On one side of a robot's wrist a servo drives the joint; on the other side the wrist needs a plain pivot. That pivot is your part, ten a year.

Start from the forearm's outer face. A metal nut with an M3 thread, 6 mm across and 3 long, is set flush in it, on the joint's axis to within about 0.2 mm. The wrist's plate is 3 mm acrylic with a reamed 6 mm hole. It runs from 0.6 to 3.6 mm off that face and should keep 0.6 mm free on both sides, as the servo alone locates it sideways. An M3 screw with a 5.6 mm head will come from outside.

The plate swings 80° each way, at up to 500°/s, under about 1 N. It must stay on the pivot, and no clamping force may reach the acrylic. It runs dry.

The bush has to be clamped hard while the plate on it stays loose. So its journal is longer than the plate is thick: 3 + 2 x 0.6 = 4.2 mm. The screw squeezes the bush against the metal nut, and the acrylic feels none of it.

Brass turns easily from bar. Acrylic is a poor bearing plastic, with high friction when dry, but brass can run in it here because the pressure is tiny, 1 / (5.9 x 3) = 0.06 MPa, and the rubbing speed is at most 26 mm/s. The journal is 5.92 mm, which leaves 0.08 of play in the 6 mm hole.

An 8 mm flange, 0.8 thick, keeps the plate from coming off. It's also the bar's own size, so the outside needs no cut there. The whole bush is 5 mm long, and an 8 mm screw just fills the nut.

The bore is 3.6 mm, wide for M3 on purpose: the bush can shift 0.3 mm any way before it's tightened, and so be set in line with the servo.

CAD program (FreeCAD, mm):

```python
"""Idler bush. z = 0 is the flange's outer face, and z runs toward the forearm, whose outer face is at z = 5."""

import FreeCAD as App
import Part
from FreeCAD import Vector

THIN = 3
SMALL_EDGE = 0.3
WRIST_GAP = 0.6  # on each side of the wrist's far plate, which only the horn locates
IDLER_HOLE, IDLER_FLANGE, IDLER_FLANGE_T = 6, 8, 0.8
IDLER_BORE = 3.6  # wide on its screw, so that the bush is set in line with the servo
IDLER_D, IDLER_L = IDLER_HOLE - 0.08, THIN + 2 * WRIST_GAP


def turned(profile):
    """A round piece, from the (radius, z) corners of its half section."""
    points = [Vector(r, 0, z) for r, z in profile]
    section = Part.Face(Part.makePolygon(points + points[:1]))
    return section.revolve(Vector(0, 0, 0), Vector(0, 0, 1), 360)


bore, journal, flange, top = IDLER_BORE / 2, IDLER_D / 2, IDLER_FLANGE / 2, IDLER_FLANGE_T + IDLER_L
bush = turned([(bore, 0), (flange, 0), (flange, IDLER_FLANGE_T), (journal, IDLER_FLANGE_T), (journal, top - SMALL_EDGE), (journal - SMALL_EDGE, top), (bore, top)])

result = bush
Part.show(result)
```
